Two acetal ball sockets must be held 88 mm apart, centre to centre, as the link between a car's control arm and a sensor's lever. Measured from its own ball centre, each socket has a shoulder at 11 mm, 11.6 mm in diameter, and from there a 9.8 mm shank that ends at 26 mm. Rounded notches 1.5 mm deep cross the shank on two opposite sides at 18 mm. Neither socket may pull out or twist. A hand can load the link with 50 N in any direction, including at mid-length, and the part is exposed to stones and road salt. The yearly need is 200,000.

A stock tube does this with hardly any work. I take 304 stainless, 12 × 1 mm: its 10 mm bore slides over the shanks, it needs no paint, and it is ductile enough to be dimpled. It is sawn to 66 mm, which fills the space between the two shoulders, then deburred and passivated.

Once the sockets are in, round punches of 5 mm radius press the wall in by 1.6 mm from both sides, 18 mm from each ball centre. The wall then lies in the shanks' notches and holds against pull and twist with no glue or pins.

A 50 N push at the middle gives 50 × 88 / 4 = 1,100 N mm. On the tube's 88 mm³ that is 12.5 MPa, so the size is set by the shanks and not by strength.

The part in FreeCAD (millimetres):

```python
"""Link tube."""

import FreeCAD as App
import Part
from FreeCAD import Vector

LINK_L, TUBE_D, TUBE_WALL, TUBE_START = 88, 12, 1, 11
DIMPLE_X, DIMPLE_R, DIMPLE_DEPTH = 18, 5, 1.6


def dimples(places, grow=0):
    """The round punches that crimp the tube from both sides."""
    z = TUBE_D / 2 - DIMPLE_DEPTH + DIMPLE_R
    return [
        Part.makeCylinder(
            DIMPLE_R + grow, 2 * TUBE_D, Vector(x, -TUBE_D, side * z), Vector(0, 1, 0)
        )
        for x in places
        for side in (1, -1)
    ]


crimped = True

places = [DIMPLE_X, LINK_L - DIMPLE_X]
bore = Part.makeCylinder(TUBE_D / 2 - TUBE_WALL, LINK_L, Vector(0, 0, 0), Vector(1, 0, 0))
tube = Part.makeCylinder(
    TUBE_D / 2, LINK_L - 2 * TUBE_START, Vector(TUBE_START, 0, 0), Vector(1, 0, 0)
)
if crimped:
    bore = bore.cut(dimples(places, TUBE_WALL))
    tube = tube.cut(dimples(places))

result = tube.cut(bore)
Part.show(result)
```
